This is the upright plate of a cross beam under a rail cart's deck. It spans the 1,200 mm between two girders, meets the deck above, and gets a 150 x 12 mm strip along its lower edge. The worst load is 402 kN, spread over 1 m, whose centre may lie 50 mm off the beam's middle. Two deck stiffeners, 150 mm deep and 12 mm thick, run through it unbroken, centred 200 mm to each side of the middle; they are lowered in from above before the deck goes on. A 60.3 mm conduit passes 470 mm to the right of the middle, its axis 195 mm below the deck. We need 180 a year.

A centred load puts 201 kN on each end, and M = 201 x (0.6 - 0.25) = 70 kNm on the middle; 50 mm off, one end gets 218 kN. A web 280 mm deep, with its strip and 400 mm of 20 mm deck, has 0.78 million mm³: 90 MPa. It is laser cut from 12 mm S235.

The stiffeners need open slots at the top, 150 mm deep and 13 mm wide. All the play lies on the outer side: the inner flank places the bar, and the 1 mm gap opposite is still narrow enough to weld. Welding both flanks lets shear cross the slot.

The conduit's hole is 63 mm wide, so raw pipe slides in. Its centre is 1.35 mm above the pipe's axis, because the pipe lies on the hole's floor. At the hole, shear stays below 201 kN, as part of the load lies further out: 201,000 / ((280 - 63) x 12) = 77 MPa. The upper corners are cut by 25 mm.

The model, in build123d:

```python
"""Cross web."""

from build123d import *

WHEEL_FLANGE = 25
DECK_TOP = WHEEL_FLANGE + 865
THICK = 20
THIN = 12
SOFFIT = DECK_TOP - THICK
GIRDER_X = 770
GIRDER_W = 340
INNER_X = GIRDER_X - GIRDER_W / 2
SNIPE = 25  # corners cut off a plate where a weld runs through
CROSS_H = 280
GRID_X, GRID_H, GRID_SLOT = 200, 150, THIN + 1
TUBE_D = 60.3
TUBE_HOLE = 63
TUBE_LIFT = (TUBE_HOLE - TUBE_D) / 2  # raw pipe goes through wide holes, and is welded where it lies on their floors
CONDUIT_X = 470
CONDUIT_Z = 675

with BuildPart() as web:
    with BuildSketch() as sketch:
        Rectangle(2 * INNER_X, CROSS_H, align=(Align.CENTER, Align.MAX))
        chamfer(sketch.vertices().group_by(Axis.Y)[-1], SNIPE)
        with Locations([(e * (GRID_X + (GRID_SLOT - THIN) / 2), 0) for e in (-1, 1)]):  # a stiffener drops in freely, is located by the inner flank, and is welded to both
            Rectangle(GRID_SLOT, 2 * GRID_H, mode=Mode.SUBTRACT)
        with Locations((CONDUIT_X, CONDUIT_Z + TUBE_LIFT - SOFFIT)):
            Circle(TUBE_HOLE / 2, mode=Mode.SUBTRACT)
    extrude(amount=THIN / 2, both=True)

result = web.part
```
